Two of these go on every robot vacuum, so 100,000 a year. The tyre gives the drive wheel its grip on tile, wood and laminate, sometimes damp from a mop.

It sits on a plain plastic rim 16 mm wide, 45.5 mm across at the inboard edge and 45.2 at the outboard edge, with no flanges. The axle runs 27.5 mm above the floor. There is 1 mm of free room inboard of the rim, where the tyre passes through the robot's sole, and 1 mm outboard.

Each tyre carries 5 N and starts to slip on the floor at about 0.13 N m; a jammed wheel can see 0.2 N m. It must not creep round or off the rim, mark the floor, or need any step in assembly beyond being pushed on.

Axle height fixes the outside of the fitted tyre at 55 mm, and the rim its width at 16. I mould it in TPE, which grips, needs no curing and stretches over the rim.

The bore is 44.4 mm, so the rim stretches it by about 2%. With a modulus of 5 MPa and a section of 4.85 x 16 mm, the tyre pulls with some 8 N round its hoop and presses on the rim with about 49 N in all. At a friction of 0.5 that holds 24 N, where 0.2 N m at the rim needs 9. No glue is needed.

The stretch also swells the outside. A tyre moulded at 55 mm would measure 55.9 mm on the rim, and lift the axle over 0.4 mm too high, so I mould it at 54.1 mm. Its wall of 4.85 mm thins by only 1%, to 4.8 mm, which gives 45.4 + 2 x 4.8 = 55 mm on the rim.

The tread has two rows of 36 grooves, 1.7 mm wide and 1 mm deep, set half a pitch apart. One row always has a block on the floor where the other has a groove, so the wheel runs more evenly. The mould parts between the rows, and each half draws its own grooves straight out. Both edges are chamfered by 0.4 mm.

CAD program (FreeCAD, mm):

```python
"""Tyre. Two rows of tread blocks, half a pitch apart."""

import FreeCAD as App
import Part
from FreeCAD import Vector

TYRE_D = 55  # on the rim
TYRE_W = 16
TYRE_BORE = 45.2
TYRE_STRETCH = 0.8
TYRE_SWELL = 0.9  # the outside grows by this when the tyre is stretched over its rim
TREADS = 36
CHAMFER = 0.4

O = Vector(0, 0, 0)
Z = Vector(0, 0, 1)

moulded_r = (TYRE_D - TYRE_SWELL) / 2

# The seam of each chamfer lies in a groove of its own row
bottom = Part.makeCone(moulded_r - CHAMFER, moulded_r, CHAMFER)
middle = Part.makeCylinder(moulded_r, TYRE_W - 2 * CHAMFER, Vector(0, 0, CHAMFER))
top = Part.makeCone(moulded_r, moulded_r - CHAMFER, CHAMFER, Vector(0, 0, TYRE_W - CHAMFER))
top = top.rotated(O, Z, 180 / TREADS)
tyre = bottom.fuse([middle, top])

grooves = []
for row in (0, 1):
    groove = Part.makeBox(2, 1.7, TYRE_W / 2, Vector(moulded_r - 1, -1.7 / 2, row * TYRE_W / 2))
    for i in range(TREADS):
        grooves.append(groove.rotated(O, Z, 360 / TREADS * i + 180 / TREADS * row))
tyre = tyre.cut(grooves)
tyre = tyre.cut(Part.makeCylinder((TYRE_BORE - TYRE_STRETCH) / 2, TYRE_W))

result = tyre
Part.show(result)
```
